- The front cover of a breaker's spring drive: keeps hands off, and lets buttons, indicators and a charging lever through.
- Datum: x from the breaker's middle, y from the chassis' front, z from the rails.
- Side sheets: outer faces at x ±287, with M6 threads at y 10, z 120 and 430. The housing's top is at z 490.
- Front plane: y −25. A crossbeam passes below it, up to z 50.
- Buttons, 12 mm: x −45 and 25, z 358.
- Flags to be seen at x 72, z 180 and x −22, z 260, through clear panes, 40 x 36, that are glued behind the openings and keep fingers out.
- Counter: cut-out 44 x 24 at x 3.6, z 185.
- Charging lever: 10 thick and 14 high at x 135.5, on an axis at y 80, z 252. It needs 20° upward from level and a stop at both ends, against 35 N m.
- 600 a year.

This is a cover that also serves as a stop. It is folded from 2 mm cold-rolled steel and powder coated: 579 wide, 434 high and 45 deep. The side flanges go over the side sheets and take four M6 screws in 6.6 mm holes. The cover is 575 mm wide inside, 1 mm more than the side sheets measure outside: at 574 mm it wouldn't slip on, as the powder takes about 0.1 mm on each side. The screws then draw the flanges in. The top flange lies on the housing. The lower edge has no flange and ends at z 58, 8 mm above the crossbeam.

All openings are laser cut in the flat: 12.3 mm for the buttons, 26 x 22 for the flags, and the counter's cut-out.

The lever's slot is 11 mm wide and runs from z 245 to 297.7. Its ends are the stops. The lower one holds the lever level. The upper one stops it at 20°, and is set for the sheet's front edge, which the rising lever meets first. Set for the rear face, at z 296.9, it would stop the lever at 19.7°, 0.3° short. The fascia stands 105 mm in front of the lever's axis, so 35 N m presses with 333 N. At level that lies on 10 x 2 mm of edge, or 17 MPa. The raised lever slants, and bears on the sheet's front edge alone. Even at a yield point of 140 MPa a band 0.24 mm wide carries it, so that edge flattens by under 0.1 mm and holds.

CAD program (CadQuery, mm):

```python
"""Fascia."""

from math import cos, radians, sin, tan
import cadquery as cq

CLEAR = {3: 3.4, 4: 4.5, 5: 5.5, 6: 6.6, 8: 9, 10: 11, 12: 13.5}  # clearance hole by thread
PLAY = 0.2  # end play of levers, rollers and collars
T = 2
BEZEL = 4  # what a bezel is wider than its cut-out
CASE_HALF = 283
CASE_T = 4
CASE_TOP = 490
SIDE_X = CASE_HALF + CASE_T
SIDE_GAP = 0.5  # room on each side to slip over the side sheets, with the powder
FASCIA_Y = -25
FASCIA_FOOT = 58
MAIN = (80, 180)
CAMSHAFT = (80, 252)
LATCH_AXIS = (56, 322)
FOLLOWER_X = 18
FOLLOWER_ARM = 36
FOLLOWER_ANGLE = 172
FOLLOWER_W = 22
FOLLOWER_CHEEK = 6
STOP_X = -29
CLOSE_X = -45
TRIP_X = 25
PROP_TAIL = 36
PUSH_D = 12
SPUR_X = 113
SPUR_W = 14
FREEWHEEL_W = 15
CLUTCH_X = SPUR_X + SPUR_W + 1
PUMP_T = 10
PUMP_END = 7
PUMP_ANGLE = 180
PUMP_SWING = 20


def radial(centre, radius, angle):
    return (centre[0] + radius * cos(radians(angle)), centre[1] + radius * sin(radians(angle)))


def place(x, z):
    """A point of the machine's front, on the sheet as it lies face down."""
    return (-x, z - FASCIA_FOOT)


def window(at, w, h, r=2):
    """A cutter with round corners for a window in the sheet."""
    return cq.Workplane("XY").box(w, h, 10).edges("|Z").fillet(r).translate((*at, 0))


FOLLOWER = radial(MAIN, FOLLOWER_ARM, FOLLOWER_ANGLE)
PROP_X = (CLOSE_X, TRIP_X)
PUSH_AT = [place(x, LATCH_AXIS[1] + PROP_TAIL) for x in PROP_X]
FASCIA_SCREWS = [(z - FASCIA_FOOT, 10 - FASCIA_Y) for z in (120, 430)]
FLAG_X = 60
CHARGED_FLAG_R = 55
CHARGED_FLAG_OFF = 20
COUNTER = (48, 28, 4, 42)
COUNTER_AT = place(FOLLOWER_X - (FOLLOWER_W + FOLLOWER_CHEEK) / 2 - 2 * PLAY, round(FOLLOWER[1]))
FLAG_WINDOWS = [
    place(FLAG_X + 12, MAIN[1]),
    place(STOP_X + CHARGED_FLAG_OFF - 13, round(radial(CAMSHAFT, CHARGED_FLAG_R, FOLLOWER_ANGLE)[1])),
]  # closed or open; charged
PUMP_X = CLUTCH_X + FREEWHEEL_W / 2


def edge(angle, y, side):
    return CAMSHAFT[1] - (CAMSHAFT[0] - y) * tan(radians(angle)) - side * PUMP_END / cos(radians(angle))


half = SIDE_X + SIDE_GAP + T
length = CASE_TOP + T - FASCIA_FOOT
height = 45
low, high = edge(PUMP_ANGLE, FASCIA_Y, -1), edge(PUMP_ANGLE - PUMP_SWING, FASCIA_Y, 1)  # the ends of its slot stop the charging lever, which meets the front edge first as it rises

# sheet with both side flanges
fascia = (
    cq.Workplane("XZ")
    .hLineTo(half - 2 * T)
    .tangentArcPoint((2 * T, 2 * T))
    .vLineTo(height)
    .hLine(-T)
    .vLineTo(2 * T)
    .tangentArcPoint((-T, -T))
    .hLineTo(0)
    .mirrorY()
    .extrude(-(length - 2 * T))
)

# far flange
flange = (
    cq.Workplane("YZ")
    .moveTo(length - 3 * T, 0)
    .hLine(T)
    .tangentArcPoint((2 * T, 2 * T))
    .vLineTo(height)
    .hLine(-T)
    .vLineTo(2 * T)
    .tangentArcPoint((-T, -T))
    .hLineTo(length - 3 * T)
    .close()
    .extrude(SIDE_X - T, both=True)
)
fascia = fascia.union(flange)

# screw holes in the side flanges, push button holes in the sheet
screws = cq.Workplane("YZ").pushPoints(FASCIA_SCREWS).circle(CLEAR[6] / 2).extrude(half + 1, both=True)
pushes = cq.Workplane("XY").pushPoints(PUSH_AT).circle((PUSH_D + 0.3) / 2).extrude(5, both=True)
fascia = fascia.cut(screws).cut(pushes)

# windows for the flags and the counter, slot for the charging lever
for at in FLAG_WINDOWS:
    fascia = fascia.cut(window(at, 26, 22))
fascia = fascia.cut(window(COUNTER_AT, COUNTER[0] - BEZEL, COUNTER[1] - BEZEL, 0.5))
fascia = fascia.cut(window(place(PUMP_X, (low + high) / 2), PUMP_T + 1, high - low, 0.4))

result = fascia
```
